Design the sliding piece that locks a circuit breaker onto a 35 mm rail. All sizes run from the rail floor and the rail's centre: the lower lip is 1 mm thick and ends 17.5 mm down. The case guides the piece in two facing grooves, 1.75 to 4.05 mm behind the floor and 22.5 to 35.5 mm down, whose bottoms lie 7.7 mm either side of the middle; between them the way is 8.2 mm wide and, from 20.6 mm down, reaches 1.85 mm in front of the floor. A spring of 3.4 mm outside diameter stands in line with the floor on a 1.4 mm shelf, which lies 32.2 mm down and ends 1.7 mm behind the floor, and pushes the piece up with 5 to 10 N. It must snap on by hand, take up the play on the lip, and be drawn down 3 mm by a screwdriver below the case, which ends 36.9 mm down at the clip and 38.8 mm down from 10.6 mm in front of the floor. 2,000,000 a year.

Acetal slides on the case's polyamide without grease, so I mould the clip in it. The body is 7.8 mm wide, and wings 2 mm thick reach into both grooves. They are 9.9 mm long in 13 mm grooves, which gives the 3 mm of travel and a stop at each end.

The nose has a 45° ramp, so pressing the breaker onto the rail pushes the clip down. In front of the ramp, the seat that meets the lip slants by about 23°. The spring drives this slope against the lip's edge and pulls the case back onto the rail.

A notch in the body straddles the shelf and houses the spring, and a short peg at its top centres the coils. The tail runs to 40.4 mm, 3.5 mm below the case at the clip and 1.6 mm below its deeper front part, with a 4.4 x 1.6 mm slot for the blade. The slot lies 37.7 to 39.3 mm down, so the front part hides all but its lowest 0.5 mm, and the blade must slant up into it. That slot needs the tool's one slide.

The part in FreeCAD (millimetres):

```python
"""Rail clip: x runs back from the rail floor, y (v) up from the rail's centre, z (w) across from the middle of the width."""

import math
import FreeCAD as App
import Part
from FreeCAD import Vector

WALL = 1.4
DRAFT = 0.6
PLAY = 0.1
LIP_SLOT = 1.1
CLIP_SPRING = dict(wire=0.45, outer=3.4, fitted=9.8)
CLIP_SEAT = (0, -32.2)
CLIP_FRONT, CLIP_TAIL, CLIP_BACK, CLIP_TIP = -1.7, -40.4, 4.6, (1.45, -14.7)
CLIP_GUIDE = -20.6  # the rail floor goes on to here and backs the clip's nose
CLIP_TRAVEL, CLIP_SIDE, GROOVE_X, GROOVE_V = 3, 3.9, (1.75, 4.05), (-35.5, -22.5)
CLIP_SLOT = (-38.5, 1.6, 4.4)  # for a screwdriver


def figure(points, z, inset=0):
    """A clockwise polygon at height z, drawn in by inset; a third number rounds a corner."""
    places = [Vector(point[0], point[1], z) for point in points]
    corners = []
    for i, (_, _, *own) in enumerate(points):
        before = (places[i] - places[i - 1]).normalize()
        after = (places[(i + 1) % len(places)] - places[i]).normalize()
        n1, n2 = before.cross(Vector(0, 0, 1)), after.cross(Vector(0, 0, 1))
        inward = (n1 + n2) * (1 / (1 + n1.dot(n2)))  # moves both sides in by 1
        corner = places[i] + inward * inset
        if own:
            radius = own[0] - inset
            length = radius * math.tan(before.getAngle(after) / 2)
            middle = corner + inward * radius * (1 - 1 / inward.Length)
            corners.append([corner - before * length, middle, corner + after * length])
        else:
            corners.append([corner])
    edges = []
    for i, corner in enumerate(corners):
        if len(corner) == 3:
            edges.append(Part.Arc(*corner).toShape())
        edges.append(Part.LineSegment(corner[-1], corners[(i + 1) % len(corners)][0]).toShape())
    return Part.Wire(edges)


def prism(points, start, end, draft=DRAFT):
    """The figure at w = start, extruded to w = end and narrowing on the way."""
    inset = abs(end - start) * math.tan(math.radians(draft))
    return Part.makeLoft([figure(points, start), figure(points, end, inset)], True, True)


x, v = CLIP_SEAT
top, foot = v + CLIP_SPRING["fitted"], v - WALL - PLAY
# The spring presses this seat on the lower lip of rail TH 35 (EN 60715), which holds the clip 0.6 off its stop
lip_seat = [(0.05, -17.2), (LIP_SLOT, -16.75)]
profile = [(0.05, CLIP_GUIDE - 0.15), *lip_seat, (*CLIP_TIP, 0.3), (CLIP_BACK, -17.9), (CLIP_BACK, -35.2, 0.5), (0.4, -35.2), (0.4, CLIP_TAIL + 0.8),
           (-0.5, CLIP_TAIL), (CLIP_FRONT, CLIP_TAIL, 0.4), (CLIP_FRONT, foot), (1.9, foot), (1.9, top), (CLIP_FRONT, top),
           (CLIP_FRONT, CLIP_GUIDE - 0.15)]
x0, x1 = GROOVE_X[0] + 0.15, GROOVE_X[1] - 0.15
v0, v1 = GROOVE_V[0] + CLIP_TRAVEL + 0.03, GROOVE_V[1] - 0.03
wing = Part.makeBox(x1 - x0, v1 - v0, 3, Vector(x0, v0, CLIP_SIDE - 1))

recess_points = [(2.7, -21.6), (5, -21.6), (5, -17), (3.8, -18.2), (2.7, -18.2), (2.7, -21.6)]
recess = Part.Face(Part.makePolygon([Vector(a, b, 1.5) for a, b in recess_points]))
recess = recess.extrude(Vector(0, 0, CLIP_SIDE - 1.5))

half = prism(profile, 0, CLIP_SIDE).fuse(wing).cut(recess)
part = half.fuse(half.mirror(Vector(0, 0, 0), Vector(0, 0, 1)))

# centres the spring
peg = Part.makeCylinder(CLIP_SPRING["outer"] / 2 - CLIP_SPRING["wire"] - PLAY, 3, Vector(x, top - 1.5, 0), Vector(0, 1, 0))
slot_v, slot_width, slot_length = CLIP_SLOT
slot = Part.makeBox(6, slot_width, slot_length, Vector(-3, slot_v - slot_width / 2, -slot_length / 2))

result = part.fuse(peg).cut(slot).removeSplitter()
Part.show(result)
```
